Outboard side of a tracked flipper. Datum: the flipper's axle at (0, 0), x toward the tip, y up, in mm.

- Three flanged ball bearings for the track's rollers, 16 mm outside: (203, −100), (287, −74), (371, −48).
- Tip wheel's axle, end thread M6: (419, 0). It must shift along x to tension the track.
- Spacer bars 20 mm thick lie behind the plate. M4 screws pass through them into an inner plate, which carries the whole flipper on its hub, at (150, 70), (215, 61), (280, 51), (335, 43), (245, −87) and (329, −61).
- The track's inside runs round radii of 102 mm at the datum, 26 mm at the rollers and 42 mm at the tip.
- The 102 mm radius sprocket must draw off outward past the plate.
- Load: one roller axle may carry 630 N, half of it here.
- Two left and two right flippers a robot, 60 plates a year. Low mass matters. Outdoors, wet.

The plate only ties the outboard ends together, since the inner plate carries the flipper on its hub. It can be thin and flat: 1.9 mm 7075, cut by laser. At a bearing, 315 N on 16 × 1.9 mm is 10 MPa.

With no bends or countersinks it serves left and right flippers turned over, so one cutting file covers all 60.

The laser's edge is too rough for a bearing. The three seats are reamed in a jig to 15.986 mm, a light press.

The root edge stands at x = 108, so the sprocket passes it. The upper edge follows the track 2 mm inside it. Six windows and three round holes remove metal between the load points. A 23 mm band stays along the top for the screws.

At the tip a 6.6 mm slot lets the axle move 8 mm inward to slip the track on and 4 mm outward to tighten it.

The part in CadQuery (millimetres):

```python
"""Outer plate."""

from math import asin, cos, sin
import cadquery as cq

CLEAR = {2.5: 2.9, 3: 3.4, 4: 4.5, 5: 5.5, 6: 6.6, 8: 9}  # ISO 273 clearance holes
BEARINGS = {"6001": (12, 28, 8), "6802": (15, 24, 5), "6804": (20, 32, 7), "6805": (25, 37, 7), "6810": (50, 65, 7), "6905": (25, 42, 9), "F688": (8, 16, 5)}  # ISO 15
FLIPPER_LENGTH = 419
SPROCKET_R = 102
IDLER_WRAP = 42
ROLLER_BEARING = BEARINGS["F688"]
ROLLER_SEAT = ROLLER_BEARING[1] - 0.014
ROLLERS = [(203 + 84 * k, -100 + 26 * k) for k in range(3)]
OUTER_PLATE = 1.9
TOP_SLOPE = asin((SPROCKET_R - IDLER_WRAP) / FLIPPER_LENGTH)


def under_track(u, drop):
    """The point that lies drop below the track's upper run."""
    return u, (SPROCKET_R - drop - u * sin(TOP_SLOPE)) / cos(TOP_SLOPE)


GUIDE_SCREWS = [under_track(u, 11) for u in (150, 215, 280, 335)]
BAR_SCREWS = [((a[0] + b[0]) / 2, (a[1] + b[1]) / 2) for a, b in zip(ROLLERS, ROLLERS[1:])]
PLATE_NOSE = [(*under_track(350, 2), 8), (368, 11, 10), (436, 11, 10.5), (436, -11, 10.5), (378, -11, 8), (388, -57, 12), (196, -116, 14)]
PLATE_WINDOWS = [[(122, 22, 5), (205, 22, 5), (*under_track(205, 25), 5), (*under_track(122, 25), 5)], [(218, 22, 5), (290, 22, 5), (*under_track(290, 25), 5), (*under_track(218, 25), 5)],
                 [(212, -3, 6), (290, -3, 6), (290, 11, 6), (212, 11, 6)], [(215, -14, 6), (290, -14, 6), (290, -38, 6), (215, -62, 6)],
                 [(122, -48, 6), (172, -48, 6), (172, -88, 6), (122, -72, 6)], [(304, -22, 6), (352, -22, 6), (352, 0, 6), (340, 26, 6), (304, 31, 6)]]
PLATE_HOLES = [(140, -12, 36), (186, -22, 22), (186, 6, 12)]
IDLER_TRAVEL = 8


def slab(points, thick):
    """A polygon's plate, centred on XY; each corner is rounded by its third number."""
    body = cq.Workplane("XY").polyline([p[:2] for p in points]).close().extrude(thick / 2, both=True)
    for x, y, radius in points:
        body = body.edges(cq.selectors.NearestToPointSelector((x, y, 0))).fillet(radius)
    return body


plate = slab([(*under_track(108, 2), 8), *PLATE_NOSE, (108, -87, 8)], OUTER_PLATE)
for window in PLATE_WINDOWS:
    plate = plate.cut(slab(window, OUTER_PLATE))

plate = plate.faces(">Z").workplane(origin=(0, 0, 0))
for u, v, d in PLATE_HOLES:
    plate = plate.pushPoints([(u, v)]).hole(d)

plate = (
    plate.pushPoints(ROLLERS)
    .hole(ROLLER_SEAT)
    .pushPoints([(FLIPPER_LENGTH - IDLER_TRAVEL / 4, 0)])
    .slot2D(1.5 * IDLER_TRAVEL + CLEAR[6], CLEAR[6])
    .cutBlind(-OUTER_PLATE)
    .pushPoints(GUIDE_SCREWS + BAR_SCREWS)
    .hole(CLEAR[4])
)

result = plate
```
